- A robot's body has a lower and an upper steel shell that meet in a level seam 1 mm wide. Behind the rear wall, something must keep wiped-on water out and guide the upper shell as it is lowered.
- Datum: top edge of the lower shell's rear wall, on its inner face; y inward, z up.
- The wall is 1.2 mm steel, 357.6 wide between the side walls, and is powder coated after all welding.
- The upper shell's wall stands in the same plane, from z 1 up.
- The lower shell may lie up to 2 mm out of line before it is screwed tight.
- Nuts on the wall's inner face reach up to z −17.3.
- 300 a year.

Water that enters the seam must meet a wall that leads it back out, and the upper shell needs a slope to slide down. One bent strip does both.

The foot lies flat on the lower wall and is 12 high, enough for spot welds. It ends at z −14, above the nuts. The bend lies 2 mm below the wall's edge. From there a 14 mm leg leans inward by 15 degrees and ends at about z 11.5, well behind the upper shell.

At its top the slope stands 14 × sin 15° = 3.6 mm in from the wall, so a shell 2 mm out of line still lands outside it. The upper shell's edge comes to rest 3 mm above the bend, so the slope draws the two to within 3 × tan 15° = 0.8 mm of true.

It is 0.8 mm DC01, laser cut and bent once, then coated with the shell. A length of 348 leaves nearly 5 mm to each side wall.

The part in OpenSCAD (millimetres):

```openscad
// Rear lip. The origin is on the bend line at mid-length, 2 below the wall's top edge: z = 0 here is z -2 from the datum.

$fn = 96;

HALF_W = 180;
LIP_T = 0.8;
LIP_LAP = 12;
LIP_SLOPE = 14;
LIP_LEAN = 15;
LIP_END = 6;

length = 2 * (HALF_W - LIP_END);

function polar(r, angle, about = [0, 0]) = about + r * [cos(angle), sin(angle)];

// Folded sheet: one face follows the line and the metal lies to its left. The inside radius is the thickness.
module lip_section() {
    inside_r = LIP_T;
    outside_r = inside_r + LIP_T;
    bend = [outside_r, -outside_r * tan(LIP_LEAN / 2)];
    steps = ceil($fn * LIP_LEAN / 360);
    tip = polar(LIP_SLOPE, 90 - LIP_LEAN);

    polygon([
        tip,
        for (i = [0 : steps]) polar(outside_r, 180 - LIP_LEAN * (1 - i / steps), bend),
        [0, -LIP_LAP],
        [LIP_T, -LIP_LAP],
        for (i = [0 : steps]) polar(inside_r, 180 - LIP_LEAN * i / steps, bend),
        polar(LIP_T, -LIP_LEAN, tip)
    ]);
}

rotate([90, 0, 90])
    linear_extrude(length, center = true)
        lip_section();
```
